- Four of these stand on the inside of an oven door and let the window pane float. Datum: the door sheet's inner face.
- The pane hangs in holders with 1.5 mm thick ears. Their eyes are 5.5 or 6 mm wide. With the door shut, an ear's near face is 22 mm from the datum.
- From there the ear must be free to move 3 mm away from the door and 2.5 mm toward it, then stop positively both ways. The holders are fitted after the studs.
- A coil spring with an 8.2 mm bore sits round each stud, between door and ear.
- Sideways load: 13 N on each lower stud, from the pane's weight. Endways: 74 N toward the door, if the chamber reaches 5 kPa above atmosphere.
- The cabinet's front plate is 30.5 mm from the datum.
- 1600 a year.

One turned stud does three jobs here: it centres the spring, guides the ear and sets both ends of the travel. It is 304 bar, which can be welded to the door and needs no coating where the ear slides.

The first 19.5 mm is 7 mm in diameter and fits the spring's bore with 0.6 mm all round. It ends in a shoulder, 2.5 mm short of the ear's rest position. Beyond it the stud is 5 mm thick, to pass the eyes; the shoulder is wider than either eye, so the ear stops there.

For the outer stop, a 4 mm groove takes an E-clip, which goes on after the holder. It starts at 26.5 mm: 22 for the ear's position, 1.5 for its thickness and 3 for travel.

The whole stud is 28.5 mm long and clears the front plate by 2 mm. With the ear at the clip, the root bends at 13 × 25.75 / (π × 7³ / 32) = 10 MPa.

CAD program (FreeCAD, mm):

```python
"""Guide stud."""

import FreeCAD as App
import Part
from FreeCAD import Vector

PLATE = 1.5
DOOR_D = 22
PAD = 1.5
ROD_D = 7
PIN_D = 5
FLOAT_IN = 2.5
FLOAT_OUT = 3
CLIP_GROOVE = 4
CLIP_SLOT = 0.8
CLIP_END = 2
SPRING_L = DOOR_D + PAD - PLATE
ROD_L = SPRING_L + PLATE + FLOAT_OUT


def turned(*steps):
    """A revolved profile of (diameter, z) steps."""
    points = [Vector(0, 0, steps[0][1])]
    points += [Vector(d / 2, 0, z) for d, z in steps]
    points += [Vector(0, 0, steps[-1][1]), points[0]]
    profile = Part.Face(Part.makePolygon(points))
    return profile.revolve(Vector(0, 0, 0), Vector(0, 0, 1), 360)


def clip_end(z):
    """The end of a pin, with the groove of an E-clip from z on."""
    return [(PIN_D, z), (CLIP_GROOVE, z), (CLIP_GROOVE, z + CLIP_SLOT), (PIN_D, z + CLIP_SLOT), (PIN_D, z + CLIP_END - 0.4), (PIN_D - 0.8, z + CLIP_END)]


stud = turned((ROD_D, 0), (ROD_D, SPRING_L - FLOAT_IN), (PIN_D, SPRING_L - FLOAT_IN), *clip_end(ROD_L))

result = stud
Part.show(result)
```
